Please design the driving gear for the gear row on one side of a small crawler. It sits on a gearmotor's 4 mm D-shaft, whose flat lies 1.5 mm from the axis, and it must come off by hand when the motor is changed.

Two plates stand 5.5 mm apart on either side of it. From the motor-side plate, the shaft reaches 5 mm into that gap. Two steel idlers, one on each side, mesh with it at 24 mm centres. They have 35 teeth, module 0.8, 20 degrees, and are 4.5 mm wide, centred in the gap.

Peak torque is 0.6 N m, in either direction. It turns at up to 90 rpm under power, and at 160 rpm when the crawler is hauled out. The space is greased and dry. Yearly need: 120.

The centres settle the teeth: 24 = 0.8 × (35 + z) / 2 gives z = 25, on a 20 mm pitch circle. At 0.6 N m the teeth carry 60 N, and over the idlers' 4.5 mm face that makes 60 / (4.5 × 0.8 × 0.34) = 49 MPa. C45 steel takes this with ample margin. I turn the blank, broach the D-bore and hob the teeth, thinned by 0.08 mm for backlash.

A press fit or a glued joint would need a puller or heat, so the bore is 4.04 mm with its flat at 1.52 mm, and slides on. Nothing on the shaft has to hold it: at 5 mm wide it has 0.25 mm on either side, and the two plates shut it in. That width also covers the full face of a centred idler wherever the pinion floats.

A cone at the motor end of the bore, 0.8 mm deep, guides the gear onto the shaft.

The model, in FreeCAD:

```python
"""Pinion. It slides onto the motor's D-shaft, and the two plates shut it in, so that it comes off by hand."""

import math
import FreeCAD as App
import Part
from FreeCAD import Vector

LEAD_IN = 0.3
PLAY = 0.04
MODULE = 0.8
PINION_TEETH = 25
PINION_W = 5
BACKLASH = 0.08
MOTOR_SHAFT = 4
MOTOR_FLAT = 1.5


def polar(radius, degrees):
    return Vector(radius * math.cos(math.radians(degrees)), radius * math.sin(math.radians(degrees)), 0)


def d_section(d, flat, height):
    """A round with a flat, which faces +X."""
    return Part.makeCylinder(d / 2, height).cut(Part.makeBox(d, d, height, Vector(flat, -d / 2, 0)))


def involute_gear(teeth):
    """Spur gear outline, 20 degrees, with a tooth on +X."""
    pitch, angle = MODULE * teeth / 2, math.radians(20)
    base, tip, root = pitch * math.cos(angle), pitch + MODULE, pitch - 1.25 * MODULE
    inv = lambda a: math.tan(a) - a
    half = lambda r: math.degrees((math.pi * MODULE / 2 - BACKLASH) / (2 * pitch) + inv(angle) - inv(math.acos(min(base / r, 1))))
    edges = []
    for a in (k * 360 / teeth for k in range(teeth)):
        edges.append(Part.Arc(*(polar(r, a - half(r)) for r in (root, pitch, tip))).toShape())
        edges.append(Part.makeLine(polar(tip, a - half(tip)), polar(tip, a + half(tip))))
        edges.append(Part.Arc(*(polar(r, a + half(r)) for r in (tip, pitch, root))).toShape())
        edges.append(Part.makeLine(polar(root, a + half(root)), polar(root, a + 360 / teeth - half(root))))
    return Part.Face(Part.Wire(edges))


bore, flat = MOTOR_SHAFT + PLAY, MOTOR_FLAT + PLAY / 2
pinion = involute_gear(PINION_TEETH).extrude(Vector(0, 0, PINION_W))
pinion = pinion.cut(d_section(bore, flat, PINION_W))
pinion = pinion.cut(Part.makeCone(bore / 2 + LEAD_IN, flat, bore / 2 + LEAD_IN - flat))

result = pinion
Part.show(result)
```
